All cables from a robot's drive cabinet plug into one box on its base. This part closes the box and carries the sockets. It stands upright at knee height. Customers plug and unplug it at every move, and sometimes kick it. Positions are from its centre.

- Box rim: 440 × 176 mm outside, corners 30 mm, wall 12 mm, with a 1.5 mm rubber gasket. Six M5 threads at x = −180, 0 and 180, y = ±82.
- Power socket at x = −100: its body passes inward, 98 × 30 mm; four M5 screws at ±65 and ±16 mm from its middle.
- Data socket at x = 110: body 23 mm round; four M5 screws at ±14 mm each way.
- Both sockets sit on gaskets, 142 × 44 mm for power and 38 × 38 mm for data, and are screwed on from outside.
- One M6 earth screw, within reach of the power socket's leads.
- IP65.
- 1,200 a year.

The lid must stay flat on its gasket while people pull at heavy plugs. A plain 6 mm steel plate does this without ribs or a folded rim. The thickness also gives the sockets' M5 screws more than seven turns of thread in the plate itself, so they need no loose nuts inside. These threads run right through, so the screws go in with a thread lock that seals; otherwise water could follow them into the box.

It is laser-cut from S235, tapped in a jig and powder-coated. All nine threads are plugged for the coating, and a spot 14 mm across is masked round the earth thread on the inner face: the terminal must bear on bare steel there, or the lid isn't earthed. A cast lid would need a pattern and machining for the same flat face.

The outline repeats the box's, 440 × 176 mm with 30 mm corners, so no edge catches a boot or a cable. Six 5.5 mm holes match the rim.

The power socket's window is 100 × 32 mm with 4 mm corners, 1 mm larger than the body all round. The data socket's hole is 24 mm. Both are small enough for the sockets' gaskets to seal on flat metal around them.

The earth thread is at x = 0, y = −25 mm, between the two sockets. It runs right through too, so its screw comes from outside on a bonded seal, and a nut holds the terminal inside. The outer edges are broken by 0.3 mm for hands and for the coating.

The part in CadQuery (millimetres):

```python
"""Box lid, drawn lying on its gasket's side at z = 0. Seen from outside the box, x runs to the right and y up."""

import cadquery as cq

EDGE_BREAK = 0.3  # the chamfer on cut edges that a hand meets, where a piece isn't tumbled
CLEAR = {3: 3.4, 4: 4.5, 5: 5.5, 6: 6.6, 8: 9, 10: 11, 12: 13.5, 16: 17.5, 24: 26}
BOX_W = 440
BOX_H = 176
BOX_R = 30
LID_T = 6
LID_SCREWS = [(x, y) for x in (-180, 0, 180) for y in (-82, 82)]
POWER_SOCKET, DATA_SOCKET, EARTH_AT = (-100, 0), (110, 0), (0, -25)
POWER_WINDOW, DATA_HOLE = (100, 32, 4), 24
POWER_SCREWS, DATA_SCREWS = [(x, y) for x in (-65, 65) for y in (-16, 16)], [(x, y) for x in (-14, 14) for y in (-14, 14)]
LID_TAPS = [
    (socket[0] + x, socket[1] + y)
    for socket, screws in ((POWER_SOCKET, POWER_SCREWS), (DATA_SOCKET, DATA_SCREWS))
    for x, y in screws
]


def plate(width, height, thickness, r):
    """A plate on z = 0, its upright edges rounded by r."""
    return (
        cq.Workplane("XY")
        .rect(width, height)
        .extrude(thickness)
        .edges("|Z")
        .fillet(r)
    )


width, height, radius = POWER_WINDOW
window = plate(width, height, LID_T, radius).translate((*POWER_SOCKET, 0))

lid = (
    plate(BOX_W, BOX_H, LID_T, BOX_R)
    .faces("|Z")
    .edges()
    .chamfer(EDGE_BREAK)
    .cut(window)
    .faces(">Z")
    .workplane(origin=(0, 0, LID_T))
    .pushPoints([DATA_SOCKET])
    .hole(DATA_HOLE)
    .pushPoints(LID_SCREWS)
    .hole(CLEAR[5])
    .pushPoints(LID_TAPS)
    .hole(5)
    .pushPoints([EARTH_AT])
    .hole(6)
)

result = lid
```
